Bevel gears in a robot's wrist push a long hollow shaft along its axis. Ball bearings hold the shaft, but its own shoulders are too low for them. This part passes the thrust from shoulder to bearing.
- Shaft: ground seat of 30 mm, then a step up to 31 mm.
- Bearing: 6006, bore 30; its inner ring has corner radii of 1 mm and an outside of about 38 mm.
- Thrust under 1 kN, reversing.
- It turns with the shaft, inside a bore of 41 mm that turns at another speed.
- It slides on over the ground seat without marking it.
- Length along the shaft: 3 mm, allowed for in the shaft.
- Two places per robot, 600 a year.

The step is only half a millimetre high, and the bearing's rounded corner would ride up on it. A plain ring between them needs a nearly sharp bore on the shaft's side and enough height on the bearing's.

I make the bore 30.04 mm, which slides freely over the seat, and break its edges by just 0.1 mm. That leaves a contact band from 30.24 to 31 mm, 36 mm². Under 1 kN the pressure there stays below 28 MPa. An ordinary 0.5 mm chamfer would remove the contact altogether.

The outside is 36 mm. It reaches well past the bearing's corner, which ends at 32 mm, stays on the inner ring, and keeps 2.5 mm from the bore around it.

It is turned and bored from C45. Both ends are alike, so it can't be fitted the wrong way round.

The part in CadQuery (millimetres):

```python
"""Bearing collar."""

import cadquery as cq

COLLAR = (30.04, 36, 3)

bore, diameter, height = COLLAR
edge = 0.1

result = (
    cq.Workplane("XY")
    .circle(diameter / 2)
    .circle(bore / 2)
    .extrude(height)
    .edges("%CIRCLE")
    .chamfer(edge)
)
```
